- Turns an ROV's camera and is also one of its two bearings. It runs dry, since grease would fog the dome.
- Datum: the side face of the camera's cradle, on the tilt axis.
- It fixes to that face with two 2 x 6 mm tapping screws, 6 mm apart, heads 3.8 mm across, driven from outside.
- It turns in a 12 mm hole of a fixed 1.5 mm aluminium sheet, which stands from 0.5 to 2 mm off the face.
- The camera's other bearing lies 33.5 mm behind this one, middle to middle, and its journal has 0.1 mm of clearance in diameter.
- Pinion: 17 teeth, module 1, 20 degrees, teeth thinned by 0.12 mm. Its axis is 25.5 mm away, and its teeth stand from 13.2 to 17.2 mm off the face.
- The dome's inside is a sphere of 40 mm radius, centred on the axis 15.5 mm behind the face.
- Torque up to 0.32 N m; play at the camera under 1 degree.
- 50 a year.

Acetal runs dry on aluminium and hobs cleanly, so gear, hub and journal can be one piece. The blank is turned and the teeth are hobbed.

The centre distance of 25.5 mm with a 17-tooth pinion calls for 34 teeth. At full torque a tooth carries 0.32 / 0.017 = 19 N. Over 4 mm of width, with a form factor of 0.37, that is 13 MPa. The outer corner of the teeth lies √(32.7² + 18²) = 37.3 mm from the dome's centre, 2.7 mm clear of its inside.

The teeth are left at full thickness, so only the pinion's 0.12 mm gives play in the mesh. The bearings add to it: this one has 0.05 mm of clearance and the other 0.1 mm, and the middle of the teeth overhangs this one by 14 mm, so the teeth can shift by (0.05 × 47.5 + 0.1 × 14) / 33.5 = 0.11 mm. Together that is 0.23 mm at a 17 mm radius, or 0.8 degrees. With teeth thinned like the pinion's and 0.1 mm of clearance in both bearings it would be 0.24 + 0.18 = 0.42 mm, or 1.4 degrees, which misses the 1 degree allowed by 0.4.

The journal is 11.95 mm across and 2.3 mm long. The 16 mm hub forms a shoulder just outside the sheet, with 0.3 mm of float. The screws sink into 4.2 mm pockets that stop 2.5 mm from the end, so short screws reach the cradle through the whole hub.

CAD program (FreeCAD, mm):

```python
"""Tilt wheel. z = 0 is the inner side of the teeth; z points away from the cradle, whose face is at z = -13.2."""

import math
import FreeCAD as App
import Part
from FreeCAD import Vector

YOKE_W = 35
CRADLE_W = 31
GEAR_MODULE = 1
WHEEL_TEETH = 34
GEAR_W = 4
BACKLASH = 0  # only the pinion's teeth are thinned
WHEEL_JOURNAL = 12
WHEEL_SCREWS = 6
JOURNAL_L = 2.3
SERVO_EAR_T = 2.5
PINION_AT = 11.2
WHEEL_HUB = (YOKE_W - CRADLE_W) / 2 + PINION_AT


def sin(degrees):
    return math.sin(math.radians(degrees))


def cos(degrees):
    return math.cos(math.radians(degrees))


def polar(r, angle):
    return Vector(r * cos(angle), r * sin(angle), 0)


def gear(teeth, width):
    """Involute teeth, 20 degrees, with one tooth on +x."""
    pitch = GEAR_MODULE * teeth / 2
    base, tip, root = pitch * cos(20), pitch + GEAR_MODULE, pitch - 1.25 * GEAR_MODULE
    involute = lambda r: math.degrees(math.sqrt((r / base) ** 2 - 1) - math.acos(base / r))
    half = lambda r: 90 / teeth - math.degrees(BACKLASH / pitch / 2) + involute(pitch) - involute(r)
    radii = [base + (tip - base) * k / 4 for k in range(5)]
    flanks, feet = [], []
    for s in (-1, 1):
        flank = Part.BSplineCurve()
        flank.interpolate([polar(r, s * half(r)) for r in radii])
        flanks.append(flank.toShape())
        feet.append(polar(root - 0.2, s * (half(base) + 2.5 / root)))
    tooth = Part.Face(Part.Wire([
        Part.makeLine(feet[0], polar(base, -half(base))),
        flanks[0],
        Part.Arc(polar(tip, -half(tip)), Vector(tip, 0, 0), polar(tip, half(tip))).toShape(),
        flanks[1],
        Part.makeLine(polar(base, half(base)), feet[1]),
        Part.makeLine(feet[1], feet[0]),
    ])).extrude(Vector(0, 0, width))
    disc = Part.makeCylinder(root, width)
    return disc.multiFuse([
        tooth.rotated(Vector(0, 0, 0), Vector(0, 0, 1), 360 * i / teeth) for i in range(teeth)
    ]).removeSplitter()


WHEEL_PAIR, WHEEL_POCKET = [s * WHEEL_SCREWS / 2 for s in (-1, 1)], (4.2, GEAR_W + WHEEL_HUB - SERVO_EAR_T)

r = WHEEL_JOURNAL / 2 - 0.025  # a close fit, since the teeth overhang this bearing
wheel = gear(WHEEL_TEETH, GEAR_W).multiFuse([
    Part.makeCone(r - 0.3, r, 0.3, Vector(0, 0, -WHEEL_HUB)),
    Part.makeCylinder(r, JOURNAL_L - 0.3, Vector(0, 0, 0.3 - WHEEL_HUB)),
    Part.makeCylinder(8, WHEEL_HUB - JOURNAL_L, Vector(0, 0, JOURNAL_L - WHEEL_HUB)),
]).removeSplitter()
for x in WHEEL_PAIR:
    hole = Part.makeCylinder(2.2 / 2, WHEEL_HUB + GEAR_W + 1, Vector(x, 0, -WHEEL_HUB - 1))
    pocket = Part.makeCylinder(WHEEL_POCKET[0] / 2, WHEEL_POCKET[1] + 1, Vector(x, 0, GEAR_W - WHEEL_POCKET[1]))
    wheel = wheel.cut(hole).cut(pocket)

result = wheel.removeSplitter()
Part.show(result)
```
